A motor controller's round board must pass its heat to the aluminium cover beneath it. About 1.5 kW goes through the board in hover; take 3 % of that, 45 W, as heat. The underside of the board is flat but live, so whatever fills the gap must also insulate.

The board is 96 mm across. Four washers, 7 mm across and 0.8 mm thick, hold it off the cover at radius 42 mm, at 22°, 158°, 202° and 338°. Four screw bosses, 9 mm across, stand at radius 46.5 mm, at 45° and every 90° from there; the board has 14 mm round cut-outs for them. The housing is 99 mm across inside, with fillets of 5.1 mm radius where the bosses meet its wall. Its gasket has the same inner outline and lies on the cover. The board has to come off again for repair. 360 a year.

Grease would fill 0.8 mm poorly and make repair messy, so I use a soft silicone sheet, laser-cut. It conducts, insulates and lifts off.

The sheet is 1 mm thick and is squeezed by 0.2 mm when the board is screwed onto its washers. The washers set the gap, so the screws can't crush the pad or bend the board far.

It covers the whole board, because heat spreads better over a large area than through islands. At 97 mm across it reaches 0.5 mm past the board's edge and stays 1 mm off the housing's round wall. That leaves about 6,800 mm². With a modest conductivity of 1 W/m K, 45 W spread evenly costs 45 × 0.0008 / 0.0068 = 5 K; spots under the transistors will run hotter.

Holes of 7.4 mm clear the washers, and 14 mm notches clear the bosses. The sheet's eight corners beside the bosses are rounded to 2 mm, which leaves 0.9 mm to the housing's fillets and the gasket. Sharp corners would have under 0.01 mm there, and could lap onto the gasket and spoil its seal. The board's eight tips then stand up to 0.8 mm past the sheet, but the 0.8 mm of air under them is ample insulation for the battery's 59 V.

The part in CadQuery (millimetres):

```python
"""Thermal pad."""

import math
import cadquery as cq

COVER_SCREW_R = 46.5
ESC_D, ESC_NOTCH_D, ESC_SCREW_R, ESC_SCREW_ANGLES, PAD_T, ESC_WASHER = 96, 14, 42, (22, 158, 202, 338), 1, (3.2, 7, 0.8)
PAD_CORNER = 2  # keeps the sheet off the gasket beside the bosses


def polar(r, angle):
    a = math.radians(angle)
    return (r * math.cos(a), r * math.sin(a))


ESC_SCREWS = [polar(ESC_SCREW_R, a) for a in ESC_SCREW_ANGLES]


def make_thermal_pad():
    d = ESC_D + 1
    notches = cq.Workplane("XY").polarArray(COVER_SCREW_R, 45, 360, 4).circle(ESC_NOTCH_D / 2).extrude(PAD_T)
    pad = cq.Workplane("XY").circle(d / 2).extrude(PAD_T).cut(notches)
    # where the notches meet the rim
    pad = (
        pad.edges("|Z")
        .filter(lambda e: abs(e.Center().y) > 1 and math.hypot(e.Center().x, e.Center().y) > d / 2 - 0.1)
        .fillet(PAD_CORNER)
    )
    return (
        pad.faces(">Z")
        .workplane(origin=(0, 0, 0))
        .pushPoints(ESC_SCREWS)
        .hole(ESC_WASHER[1] + 0.4)
    )


result = make_thermal_pad()
```
